Polishing dust must stay out of a belt drive in a robot's wrist, where a cast cover is screwed to the fork over two pulleys. The joint needs a seal, 300 a year. From the first pulley's axis, the fork's seat is a round of 42.5 mm radius that runs into a bar 72 mm wide, to 143 mm. At 107 mm the seat bends away by 18 degrees. Inside its rim the fork is open: a round recess of 35.2 mm radius for the reducer, a belt channel 32 mm wide, and a motor pocket 62 mm wide from 64.5 to 117 mm. Five M3 screws pass through: at -38 mm on the centre line, and at 62 and 137 mm, 29 mm to each side, all measured along the unbent direction. The second pulley's axis is at 88.5 mm, and its flange is 25 mm across. The cover leaves a gap of 0.8 mm.

A seal over a kinked seat could be moulded to shape, but soft sheet simply lies over an 18 degree bend. I cut it flat by laser from 1 mm NBR; the 0.8 mm gap squeezes it by a fifth.

Cut flat, the tail must be longer than its plan view. Beyond 107 mm every length is divided by cos 18, so the end moves from 142.5 to 144.3 mm and the last two holes from 137 to 138.5 mm. Without that the screws would drag the rubber sideways.

The window is 30 mm in radius round the first pulley and 44 mm wide along the belt. It ends at 104 mm, 3 mm past the second pulley's flange and 3 mm short of the kink. So the fold runs through whole rubber from edge to edge, which holds its two sides together. But the motor pocket lies under its middle: only a strip 4.5 mm wide on each side, from the pocket to the rubber's edge, is squeezed there, and that strip alone keeps the dust out at the fold. The screw holes are 3.4 mm.

CAD program (CadQuery, mm):

```python
"""Belt gasket, bent as it lies on the fork. The origin is on the first pulley's axis, 60 mm inward of the seat; -y points out to the cover."""

import math
import cadquery as cq

GASKET_SHEET = 1
CLEAR = {2.5: 2.9, 3: 3.4, 4: 4.5, 5: 5.5, 6: 6.6, 8: 9}
CHEEK_R = 42.5
FORK_HALF = 36
FORK_Y = (-60, 44)
FORK_BOX_END = 143
KINK_X, KINK_ANGLE = 107, 18  # where the fork's seat bends away from the cover's side, and by how many degrees
COVER_BOSS_R, COVER_BAR = 30, 22
COVER_SCREWS = ((-38, 0), (62, 29), (62, -29), (137, 29), (137, -29))


def polar(r, angle):
    return cq.Vector(r * math.cos(math.radians(angle)), r * math.sin(math.radians(angle)), 0)


KINK = cq.Plane((KINK_X, FORK_Y[0], 0), polar(1, KINK_ANGLE), polar(1, KINK_ANGLE - 90))  # the sloped part of the belt cover's seat, facing out


def keyhole(plane, r, half, end, blend=10, corner=4):
    """A round about the first pulley's axis, with a bar toward the second pulley and past it."""
    x = math.sqrt((r + blend) ** 2 - (half + blend) ** 2)  # where the blend meets the bar
    u, v = x * r / (r + blend), (half + blend) * r / (r + blend)  # where the blend meets the round
    return (
        cq.Workplane(plane)
        .moveTo(u, v)
        .threePointArc((-r, 0), (u, -v))
        .tangentArcPoint((x, -half), relative=False)
        .lineTo(end - corner, -half)
        .tangentArcPoint((end, corner - half), relative=False)
        .lineTo(end, half - corner)
        .tangentArcPoint((end - corner, half), relative=False)
        .lineTo(x, half)
        .tangentArcPoint((u, v), relative=False)
        .close()
    )


def unbent(x):
    return min(x, KINK_X) + max(x - KINK_X, 0) / KINK.xDir.x


def belt_gasket_flat(plane):
    """Laid out flat: its tail follows the kink of its seat."""
    window = keyhole(plane, COVER_BOSS_R, COVER_BAR, KINK_X - 3, 4, 10).extrude(GASKET_SHEET)
    screws = (
        cq.Workplane(plane)
        .pushPoints([(unbent(x), z) for x, z in COVER_SCREWS])
        .circle(CLEAR[3] / 2)
        .extrude(GASKET_SHEET)
    )
    return (
        keyhole(plane, CHEEK_R, FORK_HALF - 0.5, unbent(FORK_BOX_END - 0.5))
        .extrude(GASKET_SHEET)
        .cut(window)
        .cut(screws)
    )


seat = cq.Plane.named("XZ", (0, FORK_Y[0], 0))
sloped_seat = cq.Plane(KINK.origin - KINK.xDir * KINK_X, KINK.xDir, KINK.zDir)
mitre = cq.Plane(KINK.origin, (0, 0, 1), polar(1, KINK_ANGLE / 2))
beyond = cq.Workplane(mitre).rect(200, 200).extrude(100)

result = belt_gasket_flat(seat).cut(beyond).union(belt_gasket_flat(sloped_seat).intersect(beyond))
```
